Through the middle of a robot's waist gearing runs a harness that must stay free of grease. A fixed tube separates the two, and the turning turret seals on it.

Datum: upper face of the cast-iron base floor, heights upward.
- Floor: 23 thick, with a 55 bore open from above. The tube is held here and nowhere else.
- Above the floor, the gearing leaves 80 up to 3, then 62, and from 27 a spinning sleeve with a 59 bore.
- A lip seal for a 55 shaft sits at 113 to 121. It comes down over the tube with the turret, unseen.
- A rubber grommet begins at 133; stay below it.
- A plastic liner, 47.1 outside, is pressed in from below.
- The turret turns 180° each way at up to 202°/s.
- 400 a year.

Held at one end only, the tube must stand straight and true to its seat, or the seal will run eccentrically. Drawn C45 tube is turned, and then the press seat and the long sealing end are ground in one holding.

The seat is 20 mm long and 0.09 mm over the 55 bore. A 58 mm collar, 5 mm high, rests on the floor and sets the depth. It clears the 62 bore by 2 mm all round.

Above the collar the outside is 55, which is the seal's size and leaves 2 mm to the spinning sleeve. At 202°/s the lip slides at only 0.1 m/s, but even a slow lip seal needs a land of at least 45 HRC, and drawn C45 is far softer. Left so, the lip can wear a groove and let grease through to the harness. The land must be induction hardened to 45 HRC or more from 110 to 123, before it is ground, and stay hard at least 0.3 mm deep afterwards.

The top ends at 129, below the grommet. Its last 6 mm taper from 55 to 51, so that the seal finds its way on when the turret is lowered blind. The bore is 47 for the liner, which leaves a 4 mm wall. Oil protects the steel.

The model, in CadQuery:

```python
"""Cable tube. z = 0 is its lower end, 20 below the upper face of the base floor."""

import cadquery as cq

GRIP = 0.03
DECK_Z = 197
DECK_T = 20
FLOOR_Z = 322
EDGE = 0.5

CARRIER1_Z = DECK_Z - 4
UNDER_Z = CARRIER1_Z - DECK_T
TUBE_D = 55
TUBE_BORE = 47
TUBE_L = FLOOR_Z - UNDER_Z

seat_r = (TUBE_D + 3 * GRIP) / 2
collar_r = (TUBE_D + 3) / 2
tube_r = TUBE_D / 2
bore_r = TUBE_BORE / 2

# Half section, as (radius, z) corners
profile = [
    (seat_r - EDGE, 0),
    (seat_r, EDGE),
    (seat_r, DECK_T),
    (collar_r - EDGE, DECK_T),
    (collar_r, DECK_T + EDGE),
    (collar_r, DECK_T + 5 - EDGE),
    (collar_r - EDGE, DECK_T + 5),
    (tube_r, DECK_T + 5),
    (tube_r, TUBE_L - 6),
    (tube_r - 2, TUBE_L),  # its end leads into the seal, DIN 3760
    (bore_r + EDGE, TUBE_L),
    (bore_r, TUBE_L - EDGE),
    (bore_r, EDGE),
    (bore_r + EDGE, 0),
]

tube = cq.Workplane("XZ").polyline(profile).close().revolve(360, (0, 0, 0), (0, 1, 0))

result = tube
```
